A fan motor needs a carrier across its case. Datum: fan axis, motor foot at z = 0.

- Motor: 1.2 kg with its wheel; M4 holes on a 58 mm circle at 45°; a lead bush, 10 mm across, points down at y = 20.
- Brackets above, front and rear: undersides at z = 0, M4 nuts at x ±32, y ±156.
- All of it goes in from below through a 340 mm square opening.
- Terminal strip, 40 x 35 x 19 mm, hung at y = 95 on M3 screws at x ±10; capacitor, 25 x 37 x 14 mm, at x −34, y 90, M3 screw at y 66. Both must be shielded at the sides.
- A perforated plate closes them off at z = −25: M4 screws at x ±58.5, y 0 and ±154, into press-in nuts (5.4 mm holes).
- Mains wires arrive from +x at y = 140, through a grommet for a 12 mm hole, and are tied down inside.

Sag below 0.1 mm. Dry room air. 2,000 a year.

A flat strip would hold the motor but not house the terminals. A hat section does both: its top carries the motor, its sides shield the strip and capacitor, and its feet reach z = −25, where the plate is screwed on.

The top is 100 mm wide and the feet spread to 132 mm, to take the plate's nuts at x ±58.5. A length of 328 mm passes the opening and still covers the bracket screws.

I choose galvanised DX51D, 1.5 mm thick, laser cut and folded four times; dry air needs nothing dearer. Even across the 72 mm lightening hole the section keeps about 15,000 mm⁴, so the sag is 12 × 312³ / (48 × 200,000 × 15,000) = 0.003 mm. That hole, at y = −100, saves some 50 g.

The lead bush passes a 14 mm hole. One side has the 12 mm grommet hole, and two slots beside it in the top take the cable tie. Motor and bracket holes are 4.5 mm, which lets the wheel be centred before tightening.

CAD program (CadQuery, mm):

```python
"""Motor bridge. A hat section that passes the 340 mm square opening, with the motor on its top, z = 0, and the terminals in its hollow."""

import cadquery as cq

THICK_SHEET = 1.5  # folds have an inside radius of one thickness
BRIDGE_W = 100
BRIDGE_L = 328
BRIDGE_H = 25
BRIDGE_FLANGE = 16
LIGHTENING_Y = -100
LIGHTENING_D = 72
BRACKET_SCREWS = (64, 312)
MOTOR_PCD = 58
LEAD_Y = 20
LEAD_HOLE = 14
DIFFUSER_SCREWS = (117, 154)
STRIP_Y = 95
STRIP_PITCH = 10
STRIP_SEAT = 4
CAP_X = -34
CAP_Y = 90
CAP_LUG = 24
LUG_T = 2
BRIDGE_SCREWS = ((STRIP_PITCH, STRIP_Y, STRIP_SEAT), (-STRIP_PITCH, STRIP_Y, STRIP_SEAT), (CAP_X, CAP_Y - CAP_LUG, LUG_T))
GROMMET_Y = 140
GROMMET_HOLE = 12
MAINS_TIE = (24, GROMMET_Y)
TIE_SLOTS = 9
M4_CLEAR = 4.5
M4_CLINCH = 5.4
M3_CLEAR = 3.2

x = BRIDGE_W / 2
inside = THICK_SHEET
outside = inside + THICK_SHEET

# Half of the hat section, from the middle of the top out to the flange and back
bridge = (
    cq.Workplane("XZ")
    .moveTo(0, 0)
    .lineTo(x - outside, 0)
    .tangentArcPoint((outside, -outside))
    .lineTo(x, -BRIDGE_H + outside)
    .tangentArcPoint((inside, -inside))
    .lineTo(x + BRIDGE_FLANGE, -BRIDGE_H + THICK_SHEET)
    .lineTo(x + BRIDGE_FLANGE, -BRIDGE_H)
    .lineTo(x + inside, -BRIDGE_H)
    .tangentArcPoint((-outside, outside))
    .lineTo(x - THICK_SHEET, -outside)
    .tangentArcPoint((-inside, inside))
    .lineTo(0, -THICK_SHEET)
    .close()
    .extrude(BRIDGE_L / 2, both=True)
    .mirror("YZ", union=True)
)

tie_x, tie_y = MAINS_TIE
holes = (
    cq.Workplane("XY")
    .polarArray(MOTOR_PCD / 2, 45, 360, 4)
    .circle(M4_CLEAR / 2)
    .rarray(*BRACKET_SCREWS, 2, 2)
    .circle(M4_CLEAR / 2)
    .rarray(*DIFFUSER_SCREWS, 2, 3)
    .circle(M4_CLINCH / 2)
    .pushPoints([screw[:2] for screw in BRIDGE_SCREWS])
    .circle(M3_CLEAR / 2)
    .pushPoints([(0, LEAD_Y)])
    .circle(LEAD_HOLE / 2)
    .pushPoints([(0, LIGHTENING_Y)])
    .circle(LIGHTENING_D / 2)
    .pushPoints([(tie_x, tie_y - TIE_SLOTS / 2), (tie_x, tie_y + TIE_SLOTS / 2)])
    .slot2D(7, 3)
    .extrude(-BRIDGE_H)
)
grommet_hole = (
    cq.Workplane("YZ", origin=(x, GROMMET_Y, -BRIDGE_H / 2))
    .circle(GROMMET_HOLE / 2)
    .extrude(-THICK_SHEET)
)

result = bridge.cut(holes).cut(grommet_hole)
```
